An electrical box is screwed to the wall through four holes in its back. Each hole would let water in, so a cap must close it from inside the box and keep the rating of IP55.

- The hole is 6 mm across, at the bottom of a round plastic collar.
- The collar's bore is 15 mm across and 8 mm deep. Its rim is flat and 2 mm wide.
- The head of the wall screw stands in the lower half of the bore.
- The fitter presses the cap in by thumb, without tools or glue, and must be able to lift it again to reach the screw.
- Nothing loads the cap once it is in.
- We build 5,000 boxes a year, so 20,000 caps.

The seal has to come from the cap's own squeeze, since it is only pushed in. I mould it in TPE, which gives under a thumb and follows a bore that is not quite round.

The skirt is 4 mm long, which leaves the lower 4 mm of the bore to the screw's head. At 15.08 mm it barely grips. A round bead on it measures 15.5 mm, so it is squeezed by 0.25 mm all round and makes one definite sealing line. The soft material lets this bead pull out of the mould without slides.

The cap is a cup with a 1.5 mm wall. The hollow lets the skirt yield inward as the bead enters. A flange 19.1 mm across and 1.5 mm thick stops on the collar's rim. A 0.4 mm chamfer leads the skirt in.

CAD program (build123d, mm):

```python
"""Wall cap. A soft plug whose bead seals the collar round a wall screw."""

from math import radians, tan
from build123d import *

CUT = Mode.SUBTRACT
ON_PLANE = (Align.CENTER, Align.CENTER, Align.MIN)
DRAFT, FINE_DRAFT = 1, 0.5
ROOT_R = 1
CAP_DIA = 15
CAP_SKIRT, CAP_BEAD = 4, 0.25


def lean(depth, draft=FINE_DRAFT):
    return depth * tan(radians(draft))


def rounds(points, diameter, z, draft=0, mode=Mode.ADD):
    """Round bosses or holes of that diameter at z[0], narrowing by the draft to z[1]."""
    length = abs(z[1] - z[0])
    with Locations(*[Location((x, y, z[0]), (0 if z[1] > z[0] else 180, 0, 0)) for x, y in points]):
        if draft:
            Cone(diameter / 2, diameter / 2 - lean(length, draft), length, align=ON_PLANE, mode=mode)
        else:
            Cylinder(diameter / 2, length, align=ON_PLANE, mode=mode)


def disc(diameter, z, draft=0, mode=Mode.ADD):
    rounds([(0, 0)], diameter, z, draft, mode)


def level_edges(part, z):
    return part.edges().filter_by_position(Axis.Z, z - 0.001, z + 0.001)


def plug(diameter, length):
    """A flanged cup; Z = 0 is the flange's seat."""
    with BuildPart() as cap:
        disc(diameter, (0, -length))
        chamfer(cap.edges().group_by(Axis.Z)[0], 0.4)
        disc(diameter + 4, (0, 1.5))
        disc(diameter - 3, (-length, 0), DRAFT, CUT)
        fillet(level_edges(cap, 0).sort_by(SortBy.LENGTH)[0], ROOT_R)
    return cap.part


with BuildPart() as cap:
    add(plug(CAP_DIA + 0.08, CAP_SKIRT))
    with Locations((0, 0, 1.5 - CAP_SKIRT)):
        Torus(CAP_DIA / 2 + CAP_BEAD - 0.8, 0.8)

result = cap.part
```
